- A removable block in the sprung plate that clamps brass strip in a stamping die. It guides three cutting punches close to their tips, and its underside presses on the strip.
- Positions are from the die's centre: x across the strip, y along the feed.
- Punches, x size first, corners 0.5 mm: 20 x 3 mm at (-14.5, -69.5); 3 x 8 mm at (-13.5, -19.5) and (-24.5, -19.5).
- The die openings are 0.035 mm a side larger than the punches. Other fits already use 0.015 mm of that. The openings lie in a ground block in a seat of its own, and the flanks of the two may put them another 0.012 mm out of place.
- Seat: a window 28.01 x 64.01 mm, corner radii 1.5 mm, centred at (-15, -44), through the 20 mm plate. Each flank is ground to within 0.007 mm of its place.
- A backing plate covers the seat from above. An M5 screw through it at (-18, -50) reaches 9.2 mm into the seat.
- The punches enter from above at assembly and slide at up to 400 strokes a minute on oiled strip.
- Yearly need: 20.

Guiding accuracy decides this block. Of the 0.035 mm die gap, 0.020 mm is left for the block's own seat and windows. It is ground to 28 x 64 mm, which gives 0.005 mm a side in the seat, and the windows clear the punches by 0.008 mm a side. The sum is 0.015 + 0.005 + 0.008 = 0.028 mm. That leaves 0.007 mm for errors in grinding and wire-cutting. The seat's flanks may be 0.007 mm out and the block's 0.005 mm, together 0.012 mm, and the die openings another 0.012 mm. That makes 0.024 mm, so at worst a punch overlaps the die's edge by 0.017 mm, even with faultless wire-cutting. Each block is therefore to be ground to suit its own seat as measured, with its windows set out to stand true over the die openings as measured, and the gap is to be checked at try-out.

Sliding punches would soon open up soft windows, so the steel is D2. The block is milled, drilled and tapped, then hardened and ground. Its windows are wire-cut, with fine finishing cuts, as no grinding wheel reaches 20 mm deep into their 0.5 mm corners. They guide over nearly the full 20 mm, and a 0.3 mm chamfer at the top leads the punches in.

The outer corners have 2 mm radii to clear the seat's 1.5 mm ones. An M5 thread in the top, 11 mm deep, takes the screw's 9.2 mm. The drilled hole ends 5 mm above the strip face, which stays unbroken there.

Four blind holes, 7 mm wide and 5 mm deep, are sunk into the underside.

The model, in build123d:

```python
"""Trim stripper insert."""

from build123d import *

STRIPPER_T = 20
STRIP_T, PITCH, FIRST_STATION = 0.6, 12.5, -132  # brass, 64 wide
GUIDE_GAP = 0.008
INSERT_R = 2
BREAK = 0.3  # the punches' lead-in


def station(k):
    return FIRST_STATION + k * PITCH


CUT = STRIP_T + 0.9
CUTTING = {
    "root": (6, 4, CUT, [(-3, 0)]),
    "notch": (3, 8, CUT, [(-0.5, 2), (-13.5, 9), (-24.5, 9), (13, 9.5), (19.5, 9.5), (26, 9.5)]),
    "trim": (20, 3, CUT, [(-14.5, 5)]),
    "slit": (13, 3, CUT, [(19.5, 11.5)]),
    "edge": (9, 13, CUT, [(-28.5, 13.5)]),  # takes off the left rail
    "parting": (15, 11, CUT, [(19.5, 15)]),  # cuts both necks of the flat terminal
    "chop": (7, 3, CUT, [(30, 17.6)]),  # its near edge chops the right rail
}
CUTOFF_X, CUTOFF_W = -1.5, 4  # cuts the bent terminal's neck; the bare carrier runs on to a scrap reel
CUTOFF = {"cutoff": (CUTOFF_W, 6, CUT, [(CUTOFF_X - CUTOFF_W / 2, 20.5)])}
FORMING = {"bead": (4, 3, 0.3, [(-5, 11.5)]), "prebend": (9, 6, 1.2, [(-19, 17)]), "bend": (9, 6, 3, [(-19, 18)])}  # the ears go to 45, then 90 degrees
COIN_DEPTH, COIN_GIVE = 0.05, 0.17  # punch, backing and die give so much at 600 MPa
COINING = {"coin": (6, 5, COIN_DEPTH + COIN_GIVE, [(15, 13), (24, 13)])}
PUNCHES = CUTTING | CUTOFF | FORMING | COINING
CORNER = 0.5


def boxes_of(punches, beyond={}):
    """Each punch, or its die opening, as a box: x, y, width, length."""
    return [(x, station(k) + beyond.get(kind, 0) / 2, w, l + beyond.get(kind, 0)) for kind, (w, l, _, places) in punches.items() for x, k in places]


def within(insert, items):
    x, y, w, l = insert
    return [item for item in items if abs(item[0] - x) < w / 2 and abs(item[1] - y) < l / 2]


PUNCH_BOXES = boxes_of(PUNCHES)
TRIM_INSERT = (-15, -44, 28, 64)
INSERT_SCREWS = [(13.5, -132), (13, -107), (-18, -50), (19.5, 0.5), (-28.5, 22), (19.5, 41.5), (30, 79), (-29, 87), (11.5, 124)]
INSERT_TAP = 11
LIFTER_RELIEF_DEPTH = 5
STRIPPER_SINKS, STRIPPER_SINK_D = [(-6.5, station(k)) for k in range(6, 11)], 7
TAP_DRILL = {4: 3.3, 5: 4.2, 8: 6.8, 12: 10.2}
RUN_OUT = 4  # the tap drill goes on past the thread
SMALL = 5
UP = (Align.CENTER, Align.CENTER, Align.MIN)


def holes(places, d, depth, z=0):
    if places:
        with Locations(*[(x, y, z) for x, y in places]):
            Cylinder(d / 2, depth, align=UP, mode=Mode.SUBTRACT)


def windows(boxes, gap, depth, z=0, radius=CORNER):
    if boxes:
        with BuildSketch(Plane.XY.offset(z)) as outlines:
            for x, y, w, l in boxes:
                with Locations((x, y)):
                    RectangleRounded(w + 2 * gap, l + 2 * gap, radius + gap)
        extrude(outlines.sketch, depth, mode=Mode.SUBTRACT)


def tapped(places, m, depth, z=0, way=1):
    holes(places, m, depth, min(z, z + way * depth))
    holes(places, TAP_DRILL[m], depth + RUN_OUT, min(z, z + way * (depth + RUN_OUT)))


def block(box, height, radius=CORNER):
    with BuildSketch() as section, Locations(box[:2]):
        RectangleRounded(*box[2:], radius)
    extrude(section.sketch, height)


def guide_windows(boxes):
    windows(boxes, GUIDE_GAP, STRIPPER_T)
    chamfer(edges(Select.LAST).group_by(Axis.Z)[-1], BREAK)


box = TRIM_INSERT

with BuildPart() as insert:
    block(box, STRIPPER_T, INSERT_R)
    guide_windows(within(box, PUNCH_BOXES))
    holes(within(box, STRIPPER_SINKS), STRIPPER_SINK_D, LIFTER_RELIEF_DEPTH)
    tapped(within(box, INSERT_SCREWS), SMALL, INSERT_TAP, STRIPPER_T, -1)

result = insert.part
```
